Each pole of a three-pole 400 A fuse switch has two of these contacts, 120,000 a year in all; they grip the fuse link's blades, 6 mm thick and 25 mm deep, and pass the current to a flat conductor. From the conductor's face and the axis of the M8 bolt that clamps the contact to it, the blade's back edge stops 24 mm up, a shroud closes the space 51 mm up, and a moulded wall on the fuse's side stands 12.9 mm from the axis at the foot and 12.4 mm at the shroud; the bolt's nut is 12.7 mm across, on a 10.5 mm shank. A ring of 2.8 mm spring wire presses both sides onto the blade with about 93 N each, 41.4 mm up, and crosses behind the blade 21.3 mm up and 11.2 mm from the axis, away from the fuse; the air is at up to 40 °C.

400 A flows here without a break, so the contact is silvered ETP copper, and 120,000 a year pay for a progressive die. Two leaves of 25 x 2.28 mm carry 400 / (2 x 25 x 2.28) = 3.5 A/mm². The 3 mm deep notches for the ring's back raise this to 4.0 over a short length.

Warm copper relaxes, so the leaves are bent to 6 mm apart, the blade's own thickness, and the ring supplies the force. Its ends sit in recesses 3 mm wide and 0.7 mm deep, behind lands 4 mm high.

The foot is flat over 14.2 mm to seat the nut. From there the leaves lean in by 10 degrees to reach the blade. Their tips flare by 30 degrees to a mouth 11.4 mm wide, which leads the blade in, and end 1.7 mm short of the shroud. Toward the fuse, the upper part of each leaf steps back 1 mm, because the wall comes closest there.

The model, in FreeCAD:

```python
"""Contact jaw. Lyre contact for an NH2 blade, greased; its lands stand back from the shroud"""

import FreeCAD as App
import Part
from FreeCAD import Vector
from math import cos, radians, sin, tan

BLADE_T = 6
RIM = 93
JAW_T, JAW_R, JAW_L, JAW_FOOT, JAW_LEAN, JAW_LAND = 2.28, 2, 25, 7.1, 10, 4
JAW_RELIEF, RELIEF_Z = 1, (31, 38)
LEAN = radians(JAW_LEAN)
JAW_LEG = (JAW_FOOT + (2 * JAW_R + JAW_T) * cos(LEAN) - JAW_R - JAW_T - BLADE_T / 2) / sin(LEAN)
JAW_RUN = [(JAW_FOOT, 90 + JAW_LEAN), (JAW_LEG, -JAW_LEAN), (JAW_LAND, -30), (4.3, 0)]
JAW_KNEE = (JAW_R + JAW_T) * (1 + sin(LEAN))
SEAT_Z, SEAT_D, SEAT_DEPTH = JAW_KNEE + JAW_LEG * cos(LEAN) + JAW_R * sin(LEAN) + JAW_LAND / 2, 3, 0.7
SPRING_REACH = 23
SPRING_TILT = 29
SPRING_X = BLADE_T / 2 + JAW_T - SEAT_DEPTH
NOTCH_Z, NOTCH_W, NOTCH_DEPTH = SEAT_Z - SPRING_REACH * cos(radians(SPRING_TILT)), 3.6, 3
NUT_SHANK = (10.5, 2.2)


def strip(run, t, r):
    """The edge view of bent strip, in XZ: run lists (straight, bend after it), from the origin along x, with the metal on its left."""
    here, right, left = App.Placement(), [], []
    at = lambda place, z: place.multVec(Vector(0, 0, z))
    start = Part.LineSegment(at(here, t), at(here, 0)).toShape()
    for length, angle in run:
        end = here * App.Placement(Vector(length, 0, 0), App.Rotation())
        right.append(Part.LineSegment(at(here, 0), at(end, 0)).toShape())
        left.append(Part.LineSegment(at(end, t), at(here, t)).toShape())
        here = end
        if angle:
            centre = Vector(0, 0, r + t if angle > 0 else -r)
            middle, end = [here * App.Placement(Vector(0, 0, 0), App.Rotation(Vector(0, -1, 0), a), centre)
                           for a in (angle / 2, angle)]
            right.append(Part.Arc(at(here, 0), at(middle, 0), at(end, 0)).toShape())
            left.append(Part.Arc(at(end, t), at(middle, t), at(here, t)).toShape())
            here = end
    tip = Part.LineSegment(at(here, 0), at(here, t)).toShape()
    return Part.Face(Part.Wire([*right, tip, *reversed(left), start]))


profile = strip(JAW_RUN, JAW_T, JAW_R)
profile.translate(Vector(0, -JAW_L / 2, 0))
jaw = profile.extrude(Vector(0, JAW_L, 0))

leaf_x = JAW_FOOT + (JAW_R + JAW_T / 2) / cos(LEAN) - (NOTCH_Z - JAW_R - JAW_T) * tan(LEAN)
notch = Part.makeBox(2 * JAW_T, 2 * NOTCH_DEPTH, NOTCH_W, Vector(-JAW_T, -NOTCH_DEPTH, -NOTCH_W / 2))
notch.rotate(Vector(0, 0, 0), Vector(0, 1, 0), -JAW_LEAN)
notch.translate(Vector(leaf_x, JAW_L / 2, NOTCH_Z))
jaw = jaw.cut(notch)

seat = Part.makeCylinder(SEAT_D / 2, 1, Vector(SPRING_X, 0, SEAT_Z), Vector(1, 0, 0))
jaw = jaw.cut(seat)

edge = -JAW_L / 2
corners = [(RELIEF_Z[0], edge), (RELIEF_Z[1], edge + JAW_RELIEF), (RIM, edge + JAW_RELIEF), (RIM, edge)]
points = [Vector(0, y, z) for z, y in corners]
relief = Part.Face(Part.makePolygon(points + points[:1])).extrude(Vector(JAW_L, 0, 0))
jaw = jaw.cut(relief)

jaw = jaw.fuse(jaw.mirror(Vector(0, 0, 0), Vector(1, 0, 0))).removeSplitter()
jaw = jaw.cut(Part.makeCylinder(NUT_SHANK[0] / 2, JAW_T))

result = jaw
Part.show(result)
```
